- Rocker under a serving robot: drive wheel ahead of its pivot, swivel castor behind. One on each side, 4,000 a year.
- Datum: pivot axis and arm mid-plane; x forward, z up, mm.
- Pivot: two bushes, 12 outside, flanges 1 thick, between cheeks 34 apart.
- Hub motor: axis x 89, z -34; flange face 10 outboard; pilot 18, four M6 on a 36 circle. Its lead leaves through the pilot; the tyre, 46 wide, starts 8 further out.
- Castor: M8 stem 18 long at x -92, 14 inboard, seated at z -34.
- Spring: 26 bore, 30 outside, at x 150, from z 18 to 88, 48 N.
- Stops at x 150: a pad at z -21 below, a seat ending at z 61 above. Travel is 4.1 degrees down, 4.5 up.
- The chassis plate, z -34 to -24, is open from x 44 to 134 and -120 to -64.
- Loads: tyre 240 N, castor 105 N trailing by 23. Damp floors.

Four thousand arms a year, with flanges and bosses, justify a die, so I cast it in A380 and machine only the fits. The castor bends the arm most at the pivot: 105 x 115 = 12 N m. An I-section 36 high and 20 wide with 5 mm walls sees about 4 MPa from that beside the boss. The tyre's middle lies 41 outboard and twists the arm between hub and pivot: 240 x 41 = 9.8 N m, about 18 MPa of shear in so open a section. Together they come to some 31 MPa, a fifth of A380's yield of about 160, which leaves plenty for kerb shocks.

The casting is symmetrical about its mid-plane. The sole behind has two holes, 14 to each side, and the castor takes the inboard one, so one die serves left and right. The sole is cast with 0.8 to spare and milled flat, leaving a 5 mm floor under the nut.

The pivot boss is 31.2 long; with two bush flanges that leaves 0.8 of end play between the cheeks. A blade 23 wide and 31 high guides the spring's bore, and its tip meets the upper seat as the bump stop. Pivot, pilot and screw holes are cored, then drilled or reamed in one jig. Outer edges have 2 degrees of draft, the sole 1.

The model, in build123d:

```python
"""Swing arm. An I-section from the castor's sole over pivot and hub to the spring; the same piece serves both sides.
The model has the pivot as its z axis, x forward and y up: its y is the brief's z. Constants such as PIVOT_Y and PIVOT_Z are places in the robot, with y backward and z up from the floor."""

import math
from build123d import *

WALL = 3  # default for screw_holes; the sole gives its own
DRAFT = 1  # the sole's, in degrees
FAR = 320  # reaches beyond the arm's edges
M6_CLEAR = 6.6
M8_CLEAR = 8.4
X, Y, Z = Vector(1, 0, 0), Vector(0, 1, 0), Vector(0, 0, 1)
SIDES = (-1, 1)


def level(z):
    return lambda x, y: Vector(x, y, z)


def outline(*runs, place):
    """A closed wire: a pair is a corner, a list of pairs is a smooth curve."""
    runs = [[place(*p) for p in run] if isinstance(run, list) else [place(*run)] for run in runs]
    edges = []
    for run, following in zip(runs, runs[1:] + runs[:1]):
        edges += [Edge.make_spline(run)] if len(run) > 1 else []
        edges += [Edge.make_line(run[-1], following[0])] if (run[-1] - following[0]).length > 1e-6 else []
    return Wire(edges)


def peg(at, way, d, length, draft=0.0):
    """A cylinder from at along way; with draft it widens as it goes."""
    plane = Plane(Vector(at), z_dir=Vector(way))
    return Solid.make_cone(d / 2, d / 2 + length * math.tan(math.radians(draft)), length, plane) if draft else Solid.make_cylinder(d / 2, length, plane)


def pad(at, way, across, w, h, r, length, draft=0.0):
    """A rounded rectangle, w along across, drawn from at along way; with draft it widens as it goes."""
    wires = []
    for d in (0, length):
        grow, plane = d * math.tan(math.radians(draft)), Plane(Vector(at) + Vector(way) * d, Vector(across), Vector(way))
        face = Face.make_rect(w + 2 * grow, h + 2 * grow)
        wires.append(plane * (face.fillet_2d(r + grow, face.vertices()) if r else face).outer_wire())
    return Solid.make_loft(wires, ruled=True) if draft else Solid.extrude(Face(wires[0]), Vector(way) * length)


def screw_holes(seats, way, d, wall=WALL):
    return [peg(Vector(p) + Vector(way), -Vector(way), d, wall + 2) for p in seats]


CASTORS = {-1: (131, -198), 1: (100, 142)}  # swivel axes
WHEEL_Y = -39
WHEEL_D = 140
WHEEL_Z = WHEEL_D / 2
HUB_CIRCLE = 36
HUB_PILOT = 18
ARM_X, ARM_T, ARM_HUB, ARM_WALL, ARM_DRAFT = 114, 20, 31.2, 5, 2
PIVOT_Y = 50
PIVOT_Z = 104
BUSH_D = 12
SPRING_Y = -100
SPRING_Z = 122
SPIGOT_D = 23
SPIGOT_H = 31
NOSE_Z = 94
CASTOR_H = 70
SOLE = (40, 18, 56)  # a trough across the arm's tail: length, height and width
SOLE_T, SOLE_STOCK, SPOT_FACE = 5, 0.8, 16  # its floor under the nut, and what is cast on each face


def grid(size, x=0.0, y=0.0):
    return [(x + u * size[0] / 2, y + v * size[1] / 2) for u in SIDES for v in SIDES]


def both_sides(points):
    return points + [(-x, y) for x, y in points[::-1]]


def rounded(points, r):
    face = Face(outline(*points, place=level(0)))
    return face.fillet_2d(r, face.vertices())


def holes(points, d, z0, z1):
    return [peg((x, y, z0), Z, d, z1 - z0) for x, y in points]


HUB_AT = (PIVOT_Y - WHEEL_Y, WHEEL_Z - PIVOT_Z)
HUB_SCREWS = [(HUB_AT[0] + x, HUB_AT[1] + y) for x, y in grid((HUB_CIRCLE / math.sqrt(2),) * 2)]
SEAT_AT = (PIVOT_Y - SPRING_Y, SPRING_Z - PIVOT_Z)
SOLE_AT = (PIVOT_Y - CASTORS[1][1], CASTOR_H - PIVOT_Z)
SOLE_SEATS = [(SOLE_AT[0], SOLE_AT[1] + SOLE_T, s * (ARM_X - CASTORS[1][0])) for s in SIDES]  # the castor takes the inner one
ARM_EYE, ARM_CREST = 13, 23  # below and above the pivot, where the arm bends most
ARM_EDGE = [(SOLE_AT[0] + 19, -ARM_EYE), (SOLE_AT[0] + 19, SOLE_AT[1] + 1.5), (SOLE_AT[0] - 18, SOLE_AT[1] + 1.5), (SOLE_AT[0] - 18, SOLE_AT[1] + 15), (SOLE_AT[0] + 22, 10), (-12, ARM_CREST), (HUB_AT[0], ARM_CREST),
            (SEAT_AT[0] - 22, SEAT_AT[1]), (SEAT_AT[0] + 22, SEAT_AT[1]), (SEAT_AT[0] + 22, NOSE_Z - PIVOT_Z), (HUB_AT[0] + 36, NOSE_Z - PIVOT_Z), (HUB_AT[0] + 20, HUB_AT[1] - 22), (HUB_AT[0] - 20, HUB_AT[1] - 22), (HUB_AT[0] - 42, -ARM_EYE)]


def drafted(face, half, draft=ARM_DRAFT):
    """A feature of the die casting: it narrows from the parting to both sides."""
    return [Solid.extrude_taper(face, Z * half, draft), Solid.extrude_taper(face, Z * half, draft).mirror(Plane.XY)]


def ring_boss(at, d, half):
    return [peg((*at, 0), Z * s, d, half, -ARM_DRAFT) for s in SIDES]


def is_corner(face, vertex):
    a, b = [edge.tangent_at(Vector(vertex)) for edge in face.edges() if vertex in edge.vertices()]
    return a.cross(b).length > 0.05


def arm_pocket(edge):
    """The hollow between the arm's flanges, round the lands of pivot and hub."""
    lands = [(0, 0, 2 * ARM_EYE - 5), (*HUB_AT, HUB_PILOT + 8), *[(x, y, 14.5) for x, y in HUB_SCREWS]]
    solid = [Pos(SOLE_AT) * Face.make_rect(SOLE[0] + 2, FAR), *[Face(Wire.make_circle(d / 2, Plane((x, y, 0)))) for x, y, d in lands]]
    pocket = Face(edge.outer_wire().offset_2d(-ARM_WALL - 0.4)).cut(*solid).faces().sort_by(SortBy.AREA)[-1]
    return pocket.fillet_2d(1.5, [v for v in pocket.vertices() if any(land.distance_to(v) < 1e-3 for land in solid) and is_corner(pocket, v)])


machined = True

edge = rounded(ARM_EDGE[::-1], 7)
floor = Solid.extrude_taper(Pos(0, 0, ARM_WALL / 2) * arm_pocket(edge), Z * ARM_T, -3)
blade = rounded([(SEAT_AT[0] + x, SEAT_AT[1] + y) for x, y in ((-SPIGOT_D / 2, -3), (SPIGOT_D / 2, -3), (SPIGOT_D / 2, SPIGOT_H), (-SPIGOT_D / 2, SPIGOT_H))], 3)
sole = Pos(SOLE_AT) * rounded(both_sides([(SOLE[0] / 2, -SOLE_STOCK), (SOLE[0] / 2, SOLE[1])]), 1.5)
trough = Pos(SOLE_AT) * rounded(both_sides([(SOLE[0] / 2 - ARM_WALL, SOLE_T + SOLE_STOCK), (SOLE[0] / 2 - ARM_WALL, SOLE[2])]), 3)
with BuildPart() as arm:
    add(drafted(edge, ARM_T / 2))
    add([floor, floor.mirror(Plane.XY)] + [peg((HUB_AT[0], HUB_AT[1] - 15.5, s * ARM_WALL / 2), Z * s, 5, ARM_T, 3) for s in SIDES], mode=Mode.SUBTRACT)
    add(ring_boss((0, 0), 2 * ARM_EYE - 3, ARM_HUB / 2) + drafted(blade, 2.5) + drafted(sole, SOLE[2] / 2, DRAFT))
    hollow = Solid.extrude_taper(Pos(0, 0, ARM_WALL / 2) * trough, Z * SOLE[2] / 2, -1.5)
    add([hollow, hollow.mirror(Plane.XY)], mode=Mode.SUBTRACT)
    for points, d, half in (([(0, 0)], BUSH_D, ARM_HUB / 2), ([HUB_AT], HUB_PILOT, ARM_T / 2), (HUB_SCREWS, M6_CLEAR, ARM_T / 2)):
        if machined:
            add(holes(points, d, -half, half), mode=Mode.SUBTRACT)
        else:  # cored
            add([peg((*p, 0), Z * s, d - 1.6, half, 2) for p in points for s in SIDES], mode=Mode.SUBTRACT)
    if machined:
        add(pad((*SOLE_AT, 0), -Y, X, SOLE[0] + 2, SOLE[2] + 2, 0, 2), mode=Mode.SUBTRACT)
        add([peg(p, Y, SPOT_FACE, 2) for p in SOLE_SEATS] + screw_holes(SOLE_SEATS, Y, M8_CLEAR, SOLE_T), mode=Mode.SUBTRACT)

result = arm.part
```
